Body of a solar tracker's tilt actuator, outdoors; 300 a year. Heights are from its lower end.

- Thrust housing: a collar under the end face, a spigot up to 53. Guide cap: the same at the top, 40 deep. Both spigots are 66.7 mm, but 68.7 mm for their first 27 and 17 mm. Their O-rings stand 68 mm across, 35 and 25 mm from the tube's ends. Each has four M8 threads, 19 and 14 mm from those ends.
- Drive nut: a 66.7 mm piston, travelling from 53 to 909.
- Nut key: a 12 x 8 mm bar inside, with eight M5 threads from 70 up, 113 apart.
- Trunnion clamp: 90 high, 73 mm bore, centred at 915.
- Grease nipples: in the housing at 19, and one in the tube's wall, M8x1, that meets the nut at 69.
- Round the axis, anticlockwise from above: both nipples at 0 degrees, the key at 45, the M8 threads at 45, 135, 225 and 315.
- The guide cap's head is 15 high and must stay below 1213.

Wind pulls the housing upward with 17.5 kN or pushes it down with 13.

Drawn S355 tube, 75 x 4, gives the nut a 67 mm bore to run in. The usual ±0.35 mm on a drawn bore could jam the 66.7 mm piston, so this one is ordered to H11, 67 to 67.19 mm. At 1192 mm long it leaves 243 mm between piston and guide cap at full travel, which steadies the rod, and the cap's head ends 6 mm below its limit.

The clamp sits in a waist turned 1 mm deep and 90.2 mm long. Its shoulders take the thrust, 17.5 kN at about 77 MPa, so nothing depends on friction.

Both mouths are bored to 69 mm, 29 and 19 mm deep. The O-rings pass the cross holes there without touching them, then enter the 67 mm bore over a gentle taper. Downward push bears on four 8.4 mm holes: 3.25 kN on 8 x 3 mm is 135 MPa.

Eight countersunk holes hold the key and stop below the clamp. A 16 mm window clears the housing's nipple, and an M8x1 thread, drawn as a plain 8 mm hole, takes the nut's. Mouths and waist are turned on a long lathe; powder coating covers the outside but for the waist, where two coats of up to 0.1 mm would fill the clamp's 0.2 mm of play. The waist is masked, and greased before the clamp goes on.

The part in FreeCAD (millimetres):

```python
"""Actuator tube, its lower end on z = 0.

The constants in _Z, TUBE_TOP and NUT_HOME are heights from the trunnion clamp's middle, 915 above that end.
"""

import FreeCAD as App
import Part
from FreeCAD import Vector

TUBE_D, TUBE_WALL, TUBE_Z, TUBE_TOP = 75, 4, -915, 277
TUBE_SCREW_Z = (TUBE_Z + 19, TUBE_TOP - 14)
TUBE_LEAD_IN = (1, 3)
TUBE_RELIEF = (29, 19)
CLAMP_H = 90
CLAMP_SEAT = (CLAMP_H + 0.2, 1)  # a waist in the tube, long and deep; its shoulders take the thrust
CASE_Z = TUBE_Z - 5
THRUST_H = 58
TUBE_SCREW_HOLE = 8.4
NUT_KEY_ANGLE = 45
NUT_KEY_SCREW_Z = range(-845, -50, 113)
NUT_HOME = CASE_Z + THRUST_H
NUT_NIPPLE_Z = NUT_HOME + 16
NIPPLE_WINDOW = 16
CLEAR = {2: 2.2, 3: 3.2, 4: 4.5, 5: 5.5, 6: 6.6, 8: 9, 10: 11, 12: 13.5, 16: 17.5}
SUNK_HEAD = 2.24  # ISO 10642, in diameters
ALONG_X = App.Rotation(Vector(0, 1, 0), 90)
OVER = 1  # the tools stand this far out of the tube


def radial(r, angle, z):
    turn = App.Placement(Vector(0, 0, 0), App.Rotation(Vector(0, 0, 1), angle))
    return turn * App.Placement(Vector(r, 0, z), ALONG_X)


def tube_screws(d, z):
    return [radial(d / 2, 45 + 90 * k, z) for k in range(4)]


def drill(spots, d, depth):
    tool = Part.makeCylinder(d / 2, depth + OVER, Vector(0, 0, -depth))
    return [tool.transformed(at.toMatrix()) for at in spots]


def countersink(spots, d, depth):
    head = SUNK_HEAD * d / 2
    hole = Part.makeCylinder(CLEAR[d] / 2, depth, Vector(0, 0, -depth))
    sink = Part.makeCone(0, head + OVER, head + OVER, Vector(0, 0, -head))
    tool = hole.fuse(sink)
    return [tool.transformed(at.toMatrix()) for at in spots]


def half_section(*points):
    """The (r, z) outline of a turned piece."""
    corners = [Vector(r, 0, z) for r, z in points]
    return Part.Face(Part.makePolygon(corners + corners[:1]))


def turned_groove(r, z, wide, deep):
    """(r, z) of a square groove in an outside, upward."""
    return [(r, z - wide / 2), (r - deep, z - wide / 2), (r - deep, z + wide / 2), (r, z + wide / 2)]


def tube_bore():
    """(r, z) upward; at each end, the mouth and the step behind the cross holes have a lead-in of 18 degrees for the seal, to ISO 3601-2."""
    r, length, (wide, long) = TUBE_D / 2 - TUBE_WALL, TUBE_TOP - TUBE_Z, TUBE_LEAD_IN
    low, high = TUBE_RELIEF[0], length - TUBE_RELIEF[1]
    return [(r + 2 * wide, 0), (r + wide, long), (r + wide, low), (r, low + long),
            (r, high - long), (r + wide, high), (r + wide, length - long), (r + 2 * wide, length)]


def tube_waist():
    return turned_groove(TUBE_D / 2, -TUBE_Z, *CLAMP_SEAT)


def grease_spot(d, z):
    return [radial(d / 2, 0, z)]


def key_screws(r, angle=NUT_KEY_ANGLE, zero=0):
    return [radial(r, angle, z - zero) for z in NUT_KEY_SCREW_Z]


outline = half_section((TUBE_D / 2, 0), *tube_waist(), (TUBE_D / 2, TUBE_TOP - TUBE_Z), *tube_bore()[::-1])
tube = outline.revolve(Vector(0, 0, 0), Vector(0, 0, 1), 360)

holes = drill([at for z in TUBE_SCREW_Z for at in tube_screws(TUBE_D, z - TUBE_Z)], TUBE_SCREW_HOLE, 2 * TUBE_WALL)
holes += drill(grease_spot(TUBE_D, TUBE_SCREW_Z[0] - TUBE_Z), NIPPLE_WINDOW, 2 * TUBE_WALL)
holes += drill(grease_spot(TUBE_D, NUT_NIPPLE_Z - TUBE_Z), 8, 2 * TUBE_WALL)
holes += countersink(key_screws(TUBE_D / 2, zero=TUBE_Z), 5, 2 * TUBE_WALL)

result = tube.cut(holes)
Part.show(result)
```
